A robot is lifted by a sheet bar at its rear, and the bare edge hurts the hand. Design the piece that pads the bar, stiffens it and finishes the corners up to the deck.

Datum: floor, midway between the axles; y forward, z up, mm. The bar is aluminium, 2 thick and 37 deep. Its inner face runs from (y, z) = (-206.5, 98.7) down to (-183.7, 69.5). Corners of 28 inner radius lead into side arms, inner faces at x ±135.5, whose upper edges climb at 38 degrees to (-160, 135). The bar has 2.5 holes at x ±94, 12 below its upper edge, for 2.2 x 6.5 tapping screws.

Ahead, a button panel falls backward at 45 degrees from the deck's edge at (-135, 135), and a grille rises from (-133, 33) to (-164, 103). Leave 25 for fingers before the grille.

The hand pulls backward with 140 N, jerk included. 200 robots a year, one each.

The hand presses this piece against the bar, so it needs stiffness and a soft edge more than strength. It is sintered in PA12, which makes the tapering, fluted corners without a mould.

Along the bar it covers the full 37 mm depth over 200 mm of width. It is 9 mm thick at its fullest and 5.5 mm at the lower edge, which has a 4 mm radius for the fingers. At about 1.7 GPa this section is roughly as stiff as the 2 mm bar, so the two share the bending. At least 26 mm remains before the grille.

Toward the arms the section widens from 9 to 14 mm, with five flutes on its inner slope. It keeps 0.5 mm from the arms and from the button panel, so only the bar locates it. The ends are cut off at deck level.

Two blind 1.7 mm pilots go 5.1 mm into the nylon behind the bar's holes, where it is nearly 7 mm thick.

The model, in build123d:

```python
"""Rear trim. It is screwed against the bar, which it stiffens and pads for the fingers, and has room at both arms."""

from math import cos, radians, sin
from build123d import *

SIDES = (-1, 1)
SUBTRACT = Mode.SUBTRACT
HANGING = (Align.CENTER, Align.CENTER, Align.MAX)
T = 2
BAR_PILOT = 1.7
WHEELBASE = 238
DECK_Z = 135
DECK_REAR = -135
PANEL_ANGLE = 45
SKIRT_X = 137.5
SKIRT_R = 30
ARM_Y, ARM_ANGLE, ARM_L, ARM_DEPTH, BAR_SCREW_X, BAR_SCREW_DROP = -160, 38, 61, 37, 94, 12
GRIP_X, GRIP_T, GRIP_R = 100, 5.5, 4  # the trim runs down inside the bar as a rounded grip, 26 mm or more from the grille
TRIM_GAP, TRIM_RIBS = 0.5, 5
REAR_TRIM_LAND, REAR_TRIM_SIDE_W, REAR_TRIM_BAR_W, REAR_TRIM_SLOPE_H, REAR_TRIM_H = 2.5, 14, 9, 18, 21


def leaning(y, z, angle):
    """A plane across the robot through (y, z), which rises forward at that angle."""
    return Plane(origin=(0, y, z), x_dir=(1, 0, 0), z_dir=(0, -sin(radians(angle)), cos(radians(angle))))


PANEL = leaning(DECK_REAR, DECK_Z, PANEL_ANGLE)
ARM = leaning(ARM_Y, DECK_Z, ARM_ANGLE)


def outline(*corners):
    """A polygon through (x, y) corners; a third number rounds that corner."""
    points = [Vector(c[0], c[1]) for c in corners]
    if sum(a.cross(b).Z for a, b in zip(points, points[1:] + points[:1])) < 0:
        points.reverse()
    with BuildSketch() as sketch:
        Polygon(*points, align=None)
        for x, y, radius in (c for c in corners if len(c) == 3):
            fillet(sketch.vertices().sort_by_distance((x, y, 0))[0], radius)
    return sketch.sketch


BAR_SCREWS = [ARM.location * Location((side * BAR_SCREW_X, -ARM_L, -BAR_SCREW_DROP), (90, 0, 0)) for side in SIDES]


def rear_trim_section(width):
    """Fluted on the inside; x = 0 faces the bar and its arms."""
    crests = [Vector(-REAR_TRIM_LAND - (width - REAR_TRIM_LAND) * k / TRIM_RIBS, -REAR_TRIM_SLOPE_H * k / TRIM_RIBS) for k in range(TRIM_RIBS + 1)]
    with BuildSketch() as section:
        with BuildLine():
            Polyline(crests[-1], (-width, -REAR_TRIM_H), (0, -REAR_TRIM_H), (0, 0), crests[0])
            for upper, lower in zip(crests, crests[1:]):  # a land, then a flute
                land = upper + (lower - upper) * 0.3
                Line(upper, land)
                SagittaArc(land, lower, width / 20)
        make_face()
    return section.sketch


edge, radius = SKIRT_X - T - TRIM_GAP, SKIRT_R - T
corner = ARM.location * Pos(edge - radius, SKIRT_R - ARM_L)
# It narrows round the corner, from the arm to the bar
sections = [corner * Rot(0, 0, -90 * k / 6) * Pos(radius, 0) * Rot(90, 0, 0) * rear_trim_section(REAR_TRIM_SIDE_W + (REAR_TRIM_BAR_W - REAR_TRIM_SIDE_W) * k / 6)
            for k in range(7)]
with BuildPart() as grip:
    section = outline((0, -REAR_TRIM_H), (REAR_TRIM_BAR_W, -REAR_TRIM_H), (GRIP_T, -ARM_DEPTH, GRIP_R), (0, -ARM_DEPTH))
    extrude(ARM * (Pos(0, T - ARM_L) * (Plane.YZ * section)), GRIP_X, both=True)
with BuildPart() as trim:
    loft(sections)
    extrude(sections[0], ARM_L + 10, dir=ARM.y_dir)
    extrude(sections[-1], edge - radius, dir=(-1, 0, 0))
    mirror(about=Plane.YZ)
    add(grip.part)
    # The arms run out between the button panel and a facet that falls inward from the deck's level
    split(bisect_by=PANEL.offset(TRIM_GAP))
    split(bisect_by=Plane.XY.offset(DECK_Z), keep=Keep.BOTTOM)
    for side in SIDES:
        facet = outline((side * (edge - REAR_TRIM_LAND), DECK_Z), (side * (edge - REAR_TRIM_LAND - 16), DECK_Z - 11), (side * (edge - 20), DECK_Z + 5))
        extrude(Plane.XZ * facet, WHEELBASE, mode=SUBTRACT)
    split(bisect_by=Plane.XZ.offset(-DECK_REAR + 2))
    with Locations(*BAR_SCREWS):
        Cylinder(BAR_PILOT / 2, 7.1, align=HANGING, mode=SUBTRACT)

result = trim.part
```
